Where a 4.8 mm signal lead leaves its plastic outlet, the hole has to be closed against dust, splashes and oil mist. The lead is clamped elsewhere, so there is no pull to take here.

Take the outlet's outer face and its underside as datums. The wall is 1.5 mm thick. Its notch is 6.2 mm wide with a round top, open at the underside, and the lead's axis is 4.7 mm above that underside. Behind the wall the space is 8.9 mm wide and 1.5 mm deep before the clamp's ribs begin, and its roof is 8.15 mm above the underside. The outlet is lowered over the lead onto a soft flat gasket, which closes the notch from below. This part is threaded on the lead before the plug is fitted, and must stay in the notch by itself during assembly. 20,000 a year, at about 70 °C.

An open notch wants a plug that slides in from below and seals on three sides by its own squeeze. Nitrile rubber stands the oil mist, and compression moulding gives the stepped shape in one piece.

The neck is 6.6 mm wide in a 6.2 mm notch, so each side is pressed by 0.2 mm. That also closes the 4.8 mm hole on the lead. The neck has the notch's round top and a flat foot level with the outlet's underside, where the gasket meets it.

A 7.6 mm ring outside and a 7.6 mm wide collar inside, both 1.2 mm thick, trap the wall between them and keep the grommet in place. The neck is 1.65 mm long for the 1.5 mm wall, so it slides in without catching. The collar ends 0.15 mm short of the clamp's ribs.

CAD program (build123d, mm):

```python
"""Encoder grommet.

z = 0 is the outlet's outer face, and z points out along the lead. y points up from the lead's axis, so the outlet's
underside is at y = -4.7.
"""

from build123d import *

OUTLET_WALL = 1.5
SIGNAL_D = 4.8
SIGNAL_AXIS = 4.7
SIGNAL_RING = 7.6
GROMMET_WALL = 0.9
GROMMET_LIP = 1.2
ANCHOR_PLAY = 0.15


def arch(width, axis_height, plane):
    """A round-topped opening about the plane's origin, open down to the outlet's underside."""
    with BuildSketch(plane) as opening:
        Circle(width / 2)
        Rectangle(width, axis_height, align=(Align.CENTER, Align.MAX))
    return opening.sketch


cable = SIGNAL_D
axis_height = SIGNAL_AXIS
ring = SIGNAL_RING

neck, wall = cable + 2 * GROMMET_WALL, OUTLET_WALL + ANCHOR_PLAY
with BuildPart() as part:
    extrude(arch(neck, axis_height, Plane.XY), -wall)
    with BuildSketch():
        Circle(ring / 2)
    extrude(amount=GROMMET_LIP)
    fillet(part.edges().sort_by(Axis.Z)[-1], 0.4)
    with BuildSketch(Plane.XY.offset(-wall)) as collar:
        with Locations((0, -axis_height)):
            Rectangle(neck + 1, axis_height + neck / 2, align=(Align.CENTER, Align.MIN))
        fillet(collar.vertices().group_by(Axis.Y)[-1], neck / 2)
    extrude(amount=-GROMMET_LIP)
    Hole(cable / 2)

result = part.part
```
